This cover closes the nose of a 62 g toy drone round a camera pod that swings from 5° up to 90° down, and takes the knocks of nose-first falls; 200,000 are made a year. From the tilt axis and the mid-plane, in mm: the pod is 18.8 wide and sweeps a radius of 13.4 behind the axis; the plates beside it reach 10.7 out, 9.9 up and 9.3 ahead; a gear on the axis has its outer face 11.95 out on the left and can creep outward; the plates' feet and other drive parts reach 13.7 out. The frame's top is 9.5 below the axis, with 1.6 screw holes 17.4 out and 34.7 back, their heads seated 10.8 below, and the rear shell, 0.9 thick, begins 33 back, where it is 30.2 wide and its crown is 12.3 up; its side webs cover the screw holes.

Polypropylene suits a nose that gets hit: it gives and springs back. The cowl is moulded with a 0.9 mm wall and carries on the rear shell's section, with a 0.2 mm seam. Each cheek has a narrow flat front beside the camera slot, just where a nose-first fall lands. If the inside of the slope next to it ran on behind the flat, the wall there would thin to about 0.3 mm at its lower edge. So the inner face runs parallel to the flat and leaves 0.9 mm, which still clears the plate by about 0.9 mm. The slope has no room for a thicker wall, since its inside passes the plate's outer edge within 0.3 mm.

The camera slot is about 19.5 mm wide and leaves a cheek on each side. It weakens the roof, so four ribs 0.85 mm thick stand behind it. Their edges stay 13.9 mm from the tilt axis, just outside the pod's sweep. A rib in the left cheek ends about 0.2 mm from the gear's face and keeps it from creeping out.

At the seam, a tongue 8.1 mm wide between two slits reaches 2.1 mm under the rear shell, so that the shell's edge can't sink. Two ears carry 3.1 mm bosses over the frame's holes, for screws from below that don't show from above.

The model, in CadQuery:

```python
"""Nose cowl. The back ahead of the cross seam, with a cheek on each side of the camera.

The nose points to -y and the left side is +x; the tilt axis lies at y = -44, z = 32.8.
"""

import math
import cadquery as cq

WALL = 0.9
DRAFT, RIB_DRAFT = 1.0, 0.55
BACK = [(-59, 14.6, 11.8, 42.4, 43.4), (-48, 14.8, 12.0, 44.1, 45.4), (-36, 15.0, 11.6, 44.7, 46.2), (-24, 15.1, 11.2, 44.5, 46.2), (-11, 15.1, 11.2, 43.3, 45.1),
        (2, 15.1, 11.2, 41.6, 43.4), (16, 15.1, 11.0, 39.2, 41.0), (30, 15.1, 10.2, 36.3, 38.1), (43, 15.0, 9.1, 32.8, 34.3), (57, 14.8, 7.8, 27.9, 29.0)]
BACK_BASE_Z = 21.0
SEAM_Y, SEAM_Z, SEAM_GAP = -11.0, 44.0, 0.2
COWL_Z = 23.3
NOSE_Y, NOSE_KNEE_Z, NOSE_HEEL_Y = -55.2, 28.0, -52.8
SLOT_X, SLOT_Y = 9.7, -35.8
CHEEK_STEP_Y = -46.2
CHEEK_LEAN = 1.6  # the inside of the slope beside a cheek's flat front leans back so much more than its outside
SLIT_X, SLIT_W, SLIT_L = 4.4, 0.5, 3.3
SLOT_RIBS, SLOT_RIB_T = (4.2, 7.4), 0.85  # under the roof, behind the camera
PILOT_D = 1.1
BOSS_D = 3.0
SCREW_L = 5
TIP_ROOM = 0.5
SEAT_Z = 22.0  # the screws' heads bear here, in the frame
COWL_SCREWS = [(17.4, -9.3), (-17.4, -9.3)]
TILT_Y = -44.0
TILT_Z = 32.8
TRUNNION_D = 3.0
PLATE_TOP = 42.7
GEAR_X = 10.85
GEAR_T = 1.1
GEAR_FLOAT = 0.15


def tan(degrees):
    return math.tan(math.radians(degrees))


def block(x0, x1, y0, y1, z0, z1, draft=0.0):
    """A block of this plan at z0 that narrows toward z1 (above or below) by the draft."""
    shrink = 2 * abs(z1 - z0) * tan(draft)
    return (
        cq.Workplane(origin=((x0 + x1) / 2, (y0 + y1) / 2, z0))
        .rect(x1 - x0, y1 - y0)
        .workplane(offset=z1 - z0)
        .rect(x1 - x0 - shrink, y1 - y0 - shrink)
        .loft(ruled=True)
    )


def across(points, x0, x1):
    """A side profile of (y, z) points, drawn out from x0 to x1."""
    return cq.Workplane("YZ", origin=(x0, 0, 0)).polyline(points).close().extrude(x1 - x0)


def upright(points, z0, z1):
    """A plan of (x, y) points, drawn out from z0 to z1."""
    return cq.Workplane("XY", origin=(0, 0, z0)).polyline(points).close().extrude(z1 - z0)


def beyond(origin, normal, size=300):
    """All that lies on the side of a plane that its normal points to."""
    normal = cq.Vector(*normal)
    plane = cq.Plane(cq.Vector(*origin), normal.cross(cq.Vector(0, 0, 1)), normal)
    return cq.Workplane(plane).box(size, size, size, centered=(True, True, False))


def both(shape):
    """A feature of the left side and its mirror image."""
    return shape.union(shape.mirror("YZ"))


def back_section(y, half, crease_x, crease_z, crown_z, inset, slope):
    """Two bowed flanks and a crowned back between two creases."""
    high = crease_z - BACK_BASE_Z
    lean = math.atan2(half - crease_x, 0.5 * high)
    sink = inset * math.hypot(1, slope)
    left = [(half - inset, BACK_BASE_Z - inset), (half - 0.2 - inset, BACK_BASE_Z + 0.42 * high - 0.1 * inset), (half - 0.4 - inset, BACK_BASE_Z + 0.52 * high - inset * math.tan(lean / 2)),
            (crease_x - inset * (1.02 - 0.78 * lean), crease_z - sink * (0.68 + 0.32 * lean))]
    right = [(-x, z) for x, z in left[::-1]]
    return (
        cq.Workplane("XZ", origin=(0, y, 0))
        .moveTo(*left[0])
        .bezier(left)
        .threePointArc((0, crown_z - sink), right[0])
        .bezier(right)
        .close()
        .val()
    )


def fuselage(inset=0.0):
    """The back from nose to tail, or the room inside it."""
    slopes = [(b[4] - a[4]) / (b[0] - a[0]) for a, b in zip([BACK[0], *BACK], [*BACK[1:], BACK[-1]])]
    sections = [back_section(*row, inset, slope) for row, slope in zip(BACK, slopes)]
    return cq.Workplane(obj=cq.Solid.makeLoft(sections))


def seam(side):
    """All that lies ahead of (-1) or behind (1) the cross seam."""
    return beyond((0, SEAM_Y - side * SEAM_GAP / 2, SEAM_Z), (0, side, side * tan(DRAFT)))


def nose_profile(x, front, top, fade, radius, lean):
    """A side outline of the nose: an upright front, which may lean back further about its lower edge, a round brow and a top that runs out toward the seam."""
    foot, knee, corner = [(front + y + (z - NOSE_KNEE_Z) * tan(lean), z) for y, z in ((-0.3, 15), (0.25, top - radius), (0.4, top - 0.3))]
    brow, mid, end = (front + radius, top), (-35, top + 0.5), (-18, fade)
    return (
        cq.Workplane("YZ", origin=(x, 0, 0))
        .moveTo(*foot)
        .lineTo(*knee)
        .bezier([knee, corner, brow])
        .bezier([brow, mid, (-30, top + 0.7), end])
        .lineTo(5, fade)
        .lineTo(5, 15)
        .close()
        .val()
    )


def nose(inset=0.0):
    """The fuselage with the bevel that runs round the front and the brow of each cheek."""
    lean = CHEEK_LEAN if inset else 0
    inner, outer = (-56.5 + 1.2 * inset, 46.8 - 1.7 * inset, 54, 11.5, lean), (-51.6 + 1.2 * inset, 37.3 - 1.7 * inset, 46, 6, lean)
    bevel = cq.Solid.makeLoft([nose_profile(-16, *outer), nose_profile(-9, *inner), nose_profile(9, *inner), nose_profile(16, *outer)], True)
    return fuselage(inset).intersect(cq.Workplane(obj=bevel))


def cowl_underside():
    return across([(-90, NOSE_KNEE_Z), (NOSE_Y, NOSE_KNEE_Z), (NOSE_HEEL_Y, COWL_Z + 1.5), (CHEEK_STEP_Y + 1.5, COWL_Z + 0.7), (CHEEK_STEP_Y + 2, COWL_Z), (40, COWL_Z), (40, -10), (-90, -10)], -60, 60)


cowl = nose().cut(seam(1)).cut(beyond((0, NOSE_Y, NOSE_KNEE_Z), (0, -1, tan(DRAFT))))

# Each cheek steps out at its foot
step = (
    upright([(13.5, CHEEK_STEP_Y), (15.5, CHEEK_STEP_Y), (14.4, -52.6), (13.5, -52.6)], COWL_Z - 1, 36)
    .cut(beyond((15.5, CHEEK_STEP_Y, COWL_Z + 2), (1, -0.1, 0.2)))
    .cut(beyond((0, CHEEK_STEP_Y, COWL_Z), (0, 1, 0.05)))
)
cowl = cowl.union(both(step))

# The room ends a wall's thickness behind the cheeks' flat fronts, parallel to them
cowl = cowl.cut(nose(WALL).cut(beyond((0, NOSE_Y + WALL, NOSE_KNEE_Z), (0, -1, tan(DRAFT)))))
cowl = cowl.cut(cowl_underside())

# Camera slot
slot_h = 30
flare = slot_h * tan(0.5)
slot_foot = cq.Sketch().rect(2 * SLOT_X - 0.2, 30).vertices().fillet(0.8)
slot_top = cq.Sketch().rect(2 * SLOT_X - 0.2 + 2 * flare, 30 + 2 * flare).vertices().fillet(0.8 + flare)
slot = (
    cq.Workplane("XY", origin=(0, SLOT_Y - 15, COWL_Z - 1))
    .placeSketch(slot_foot, slot_top.moved(cq.Location(cq.Vector(0, 0, slot_h))))
    .loft(ruled=True)
)
cowl = cowl.cut(slot)

# Ribs stiffen the roof behind the slot, outside the pod's swing
mid_wall = nose(WALL / 2)
outline = [(SLOT_Y + 0.2, 48), (SLOT_Y + 0.5, 44.0), (SLOT_Y + 4.2, 39.6), (SLOT_Y + 5.6, 39.6), (SLOT_Y + 12, 48)]
for x in SLOT_RIBS:
    rib = across(outline, x - 1, x + 1).intersect(block(x - SLOT_RIB_T / 2, x + SLOT_RIB_T / 2, SLOT_Y - 1, SLOT_Y + 13, 46.5, 38, RIB_DRAFT))
    cowl = cowl.union(both(rib.intersect(mid_wall)))

# A rib in the left cheek keeps the gear on the tilt axis from creeping out
x, low = GEAR_X + GEAR_T + GEAR_FLOAT, TILT_Z - TRUNNION_D / 2
rib = block(x, 20, TILT_Y - 0.5, TILT_Y + 0.5, PLATE_TOP, COWL_Z, RIB_DRAFT).cut(beyond((x, 0, low), (-1, 0, -1)))
cowl = cowl.union(rib.intersect(mid_wall))

# A tongue between two slits tucks under the rear shell
x, y = SLIT_X - SLIT_W / 2 - 0.1, SEAM_Y
cowl = cowl.union(across([(y - 2.0, 44.6), (y - 0.15, 44.5), (y - 0.1, 43.85), (y + 2.2, 43.55), (y + 2.2, 42.5), (y - 1.3, 42.9)], -x, x))
cowl = cowl.cut(both(block(SLIT_X - SLIT_W / 2, SLIT_X + SLIT_W / 2, y - SLIT_L, y + 1, 43, 48)))

# Screw ears under the rear shell's side webs
x, y = COWL_SCREWS[0]
cowl = cowl.union(both(upright([(14.3, -14.0), (15.0, -14.0), (x + 0.6, y - 1.2), (x - 1.2, y + 0.6), (14.3, -11.4)], COWL_Z, COWL_Z + 1.2)))
boss_r, boss_h = (BOSS_D + 0.1) / 2, SEAT_Z + SCREW_L + TIP_ROOM - COWL_Z
boss = cq.Solid.makeCone(boss_r, boss_r - boss_h * tan(DRAFT), boss_h, cq.Vector(x, y, COWL_Z), cq.Vector(0, 0, 1))
cowl = cowl.union(both(cq.Workplane(obj=boss)))
cowl = cowl.cut(cq.Workplane("XY", origin=(0, 0, SEAT_Z)).pushPoints(COWL_SCREWS).circle(PILOT_D / 2).extrude(28 - SEAT_Z))

result = cowl
```
